Behind the suction slot of a floor robot, something soft must stop crumbs from escaping to the rear. The slot is 70 mm wide.

Heights are above the floor. The base has a slit from its underside at 8 up to 14.8. It is 80.6 mm long and 1.5 mm wide at the underside, and narrows to 1.36 mm at its top. Round the slit's top is a flat land about 4.2 mm wide. The suction mouth is screwed down over it afterwards, and its flange ends at 16.5. That flange is all there is to hold the part.

It must not drag on a hard floor, and must give way to a 3 mm mat. Grit wears it. The line drops it in by hand from above. 100,000 a year.

The section is the same along its whole length, so it is extruded in TPE and cut to 80 mm. It needs no mould, and the cut length covers the 70 mm slot with 5 mm to spare at each end.

The section is a T. The 1.2 mm blade drops through the slit with play, and a head 4 mm wide rests on the land. The head is 2 mm thick in a space of 1.7 mm, so the flange squeezes it by 0.3 mm and holds it without glue or screws of its own.

The blade ends 0.3 mm above the floor: close enough to turn back crumbs without rubbing. Some 7.7 mm of it hangs free below the base and bends over a mat. Below 3.5 mm it thins to 0.8 mm at the tip. That softens only the edge itself: over a mat the blade bends most where it leaves the base, for there the lever is longest.

The model, in CadQuery:

```python
"""Scraper lip."""

import cadquery as cq

WALL = 2
MOUTH_Z = 3.5
LIP_L = 80
LIP_T = 1.2
LIP_Z = 0.3
LIP_SEAT_Z = 14.8


def across(profile, x0, x1):
    """Extrudes a profile of (y, z) points from x0 to x1."""
    return cq.Workplane("YZ").workplane(offset=x0).polyline(profile).close().extrude(x1 - x0)


def lip_section():
    """A blade with a head that the mouth squeezes on the base, as (y, z)."""
    side = [(LIP_T / 2 - 0.2, LIP_Z), (LIP_T / 2, MOUTH_Z), (LIP_T / 2, LIP_SEAT_Z), (2, LIP_SEAT_Z), (2, LIP_SEAT_Z + WALL)]
    return side + [(-y, z) for y, z in reversed(side)]


result = across(lip_section(), -LIP_L / 2, LIP_L / 2)
```
